Each pin joins a pair of swinging links to the carriage that moves a vacuum valve's gate. Work from the carriage's middle plane. The carriage has a window 18.4 mm wide and is 28 mm wide outside, with 3 mm holes in line through both walls. Two hardened links, 2 mm thick with 3 mm holes, sit inside the window, centred 8.1 mm to each side. One of the two pins in a valve also holds a spring hook of 0.7 mm wire at its middle, pulling up to 10 N. Outside the carriage there is free space to 18 mm from the middle plane and 2.5 mm around the axis. A link loads the pin with up to 180 N and swings 31° each way per cycle, dry, in ultra-high vacuum with 200 °C bakes. The pin goes in from the side, before the carriage's wheels are fitted. Production takes 800 a year.

A headless pin with a clip at each end can go in from either side, and it needs no thread that would trap gas. Grooves 1.9 mm in diameter take standard E-rings, whose 4.5 mm outside diameter fits the space. Their inner edges are 28.2 mm apart, so the pin has slight end play on the 28 mm carriage. Overall it is 31.4 mm long.

The diameter is 2.96 mm for a running fit in the 3 mm holes. The links press on it close to the window's walls, so bending is small: 180 N × 1.1 mm on 2.55 mm³ gives about 78 MPa. The clip grooves lie outside the loaded length.

Steel rubbing on steel without grease tends to seize in vacuum. The pin is turned from 17-4PH, ground and DLC coated. Short tapers at the ends help it through the four holes.

The model, in build123d:

```python
"""Carriage pin."""

from build123d import *

PLAY = 0.04  # running fits, off the shaft
FLOAT = 0.1  # between the carriage's side and each clip groove
SMALL_PIN = 3
SPINE_W = 28
PIN = 4
PIN_TAIL = 1
CLIPS = {SMALL_PIN: (1.9, 4.5), PIN: (3.2, 7)}  # DIN 6799: groove and outside diameter
CLIP_GROOVE = {SMALL_PIN: 0.6, PIN: 0.7}
UP = (Align.CENTER, Align.CENTER, Align.MIN)


def half_section(points):
    """The face to revolve about z, from pairs of diameter and height."""
    with BuildSketch(Plane.XZ) as section:
        Polygon(*[(d / 2, z) for d, z in points], align=None)
    return section.sketch


def make_sleeve(outside, bore, length):
    with BuildPart() as sleeve:
        Cylinder(outside / 2, length, align=UP)
        Hole(bore / 2)
    return sleeve.part


CARRIAGE_GRIP = SPINE_W / 2 + FLOAT


def pin_end(size, grip):
    tip = grip + CLIP_GROOVE[size] + PIN_TAIL
    return [(size - 0.5, tip), (size - PLAY, tip - 0.25)]


def clip_groove(size, grip):
    return Pos(Z=grip) * make_sleeve(size, CLIPS[size][0], CLIP_GROOVE[size])


CARRIAGE_PIN = pin_end(SMALL_PIN, CARRIAGE_GRIP)

with BuildPart() as pin:
    revolve(half_section([(SMALL_PIN - PLAY, 0), (0, 0), (0, CARRIAGE_PIN[0][1])] + CARRIAGE_PIN))
    add(clip_groove(SMALL_PIN, CARRIAGE_GRIP), mode=Mode.SUBTRACT)
    mirror(about=Plane.XY)

result = pin.part
```
